Four air units ride on an overhead trolley next to a lift cylinder and need something to hang on.

The units are screwed from behind, each by two M5 screws 30 mm apart. They are a filter regulator (block 110 x 50 mm, bowl 100 mm below it), a dump valve (50 x 40), a pressure regulator (50 mm wide, from 20 mm below its screws to 75 above) and a lock valve (50 x 22). Together they weigh 1.8 kg. Air passes from filter to dump valve to regulator and on to the cylinder's port, 116.5 mm above the trolley. The lock valve feeds a port at 48 mm.

The trolley offers two M8 threads, 120 mm apart, 28 mm behind the units' mounting plane. A junction box begins 52 mm behind that plane, and its four leads must come through, three to the units and one to the position sensor on the cylinder. Tie rods leave 330 mm of width. Dry, dusty, 20 a year.

The load is only 1.8 kg, so a single bent sheet is enough: 3 mm steel, cut by laser and painted. It stands 295 mm high and 250 mm wide, which backs all four units and keeps clear of the tie rods.

The foot is bent away from the units, so a key reaches its two screws from above. It is 45 mm long and ends 7 mm short of the junction box.

The ports set the layout. The pressure regulator's screws lie 116.5 mm up and the lock valve's 48 mm, level with the ports they feed. The dump valve sits straight above the regulator at 260 mm, with the filter beside it at the same height, so the main air line has short, straight runs. The filter's bowl hangs free, ending 135 mm above the trolley.

A 30 mm hole between the upper units takes a grommet for the four leads. The upper corners have a 20 mm radius.

CAD program (CadQuery, mm):

```python
"""Air panel."""

import cadquery as cq

ISO_CAP = 43
LOCK_L = 95
LOCK_PORT_Z = 48
PANEL_X, PANEL_W, PANEL_H, PANEL_T, PANEL_FOOT = -200, 250, 295, 3, 45
PANEL_SCREWS = [(PANEL_X - 28, y) for y in (-60, 60)]
PANEL_HOLE, PANEL_HOLE_AT = 30, (5, 215)  # the leads from the junction box pass through its grommet
SERVICE_AT, DUMP_VALVE_AT, REGULATOR_AT, LOCK_VALVE_AT = (-70, 260), (75, 260), (75, LOCK_L + ISO_CAP / 2), (35, LOCK_PORT_Z)  # y, and height over the trolley
UNIT_PITCH = 30
CLEARANCE = {3: 3.4, 4: 4.5, 5: 5.5, 6: 6.6, 8: 9, 10: 11, 12: 13.5, 16: 17.5}

UNIT_SCREWS = [(y + side * UNIT_PITCH / 2, z) for y, z in (SERVICE_AT, DUMP_VALVE_AT, REGULATOR_AT, LOCK_VALVE_AT) for side in (1, -1)]

# bent sheet, its inside radius equal to its thickness
panel = (
    cq.Workplane("XZ")
    .moveTo(-PANEL_FOOT, 0)
    .lineTo(-2 * PANEL_T, 0)
    .tangentArcPoint((0, 2 * PANEL_T), relative=False)
    .lineTo(0, PANEL_H)
    .lineTo(-PANEL_T, PANEL_H)
    .lineTo(-PANEL_T, 2 * PANEL_T)
    .tangentArcPoint((-2 * PANEL_T, PANEL_T), relative=False)
    .lineTo(-PANEL_FOOT, PANEL_T)
    .close()
    .extrude(PANEL_W / 2, both=True)
    .edges("|X and >Z")
    .fillet(20)
)

# screw holes in the foot
panel = (
    panel.copyWorkplane(cq.Workplane("XY"))
    .pushPoints([(x - PANEL_X, y) for x, y in PANEL_SCREWS])
    .circle(CLEARANCE[8] / 2)
    .cutBlind(PANEL_T)
)

# holes in the upright sheet
panel = (
    panel.copyWorkplane(cq.Workplane("YZ"))
    .pushPoints(UNIT_SCREWS)
    .circle(CLEARANCE[5] / 2)
    .cutBlind(-PANEL_T)
    .copyWorkplane(cq.Workplane("YZ"))
    .pushPoints([PANEL_HOLE_AT])
    .circle(PANEL_HOLE / 2)
    .cutBlind(-PANEL_T)
)

result = panel
```
